The mower's 1.5 mm sheet hood needs an edge inside each flank by which it can be screwed to the body's side plate. Datum: inside of the hood's front panel, at that panel's lower edge; x rearward, z up. The roof's inner face is an arc of 798.5 mm radius about x 432.5, z −542, ending at x 363.5. M6 screws come through the side plate at (10.5, 25), (10.5, 102), (59.5, 148), (191.5, 204) and (333.5, 236), and must find threads here. Windows in the side plate begin 36 mm below the roof's outer face and 29 mm behind the front panel; nothing should show in them. A cable hook is welded inside at (123.5, 172). Hood and lamps weigh about 5 kg; at 5 g each of ten screws carries 25 N. The edge hangs 1.8 mm clear of the side plate's inner face; the screws draw the plate inward, which takes about 240 N a millimetre. The hood comes off for service. Two per machine, 800 a year.

With 25 N a screw, and about 72 N more to draw the side plate 0.3 mm onto the nuts' heads, strength hardly matters; the part must hold threads, follow the roof and stay out of sight. A flat profile cut by laser gives the curve without tooling. It is 3 mm S235, welded to the hood and coated with it.

The upper edge has the roof's inner radius of 798.5 mm. The lower edge runs 28 mm below the roof's outer face, 8 mm short of the windows. At the front the strip turns down into a leg 22 mm wide, which also stays behind the plate's rim.

Three millimetres is thin for a tapped M6 thread that is undone at every service. So the five holes are 9 mm, for steel rivet nuts, whose 1.5 mm heads stand in the 1.8 mm gap to the side plate. Along the arc each hole keeps at least 7 mm of steel to either edge. Corners have 4 mm radii.

The part in FreeCAD (millimetres):

```python
"""Hood flange, drawn flat: y is the brief's z, and the brief's datum lies at (-403.5, 265)."""

import math

import FreeCAD as App
import Part
from FreeCAD import Vector

UP = Vector(0, 0, 1)
SKIN = 1.5
PLATE = 3
NOSE_X = -405
HOOD_CENTRE = (29, -277)
HOOD_R = 800
HOOD_END_X = -40
HOOD_LIP_Z = 265
RIVET_NUT = (9, 11, 13, 1.5)
FLANGE_W = 28


def on_hood(x, drop=0):
    """The point at x that lies `drop` under the hood's outer face."""
    return Vector(x, HOOD_CENTRE[1] + math.sqrt((HOOD_R - drop) ** 2 - (x - HOOD_CENTRE[0]) ** 2), 0)


HOOD_SCREWS = [on_hood(x, 16) for x in (-70, -212, -344)] + [Vector(NOSE_X + 12, z, 0) for z in (367, 290)]

front, back, foot = NOSE_X + SKIN, HOOD_END_X - 5, HOOD_LIP_Z + 10
middle = (front + back) / 2
knee = on_hood(front + 22, FLANGE_W)

leg = Part.makePolygon([knee, Vector(knee.x, foot, 0), Vector(front, foot, 0), on_hood(front, SKIN)])
outer = Part.Arc(on_hood(front, SKIN), on_hood(middle, SKIN), on_hood(back, SKIN)).toShape()
end = Part.LineSegment(on_hood(back, SKIN), on_hood(back, FLANGE_W)).toShape()
inner = Part.Arc(on_hood(back, FLANGE_W), on_hood(middle, FLANGE_W), knee).toShape()

profile = Part.Wire(leg.Edges + [outer, end, inner])
part = Part.Face(profile).extrude(UP * PLATE)
corners = [e for e in part.Edges if e.BoundBox.ZLength > PLATE / 2]
part = part.makeFillet(4, corners)

holes = [Part.makeCylinder(RIVET_NUT[0] / 2, PLATE + 2, p - UP, UP) for p in HOOD_SCREWS]
result = part.cut(holes)
Part.show(result)
```
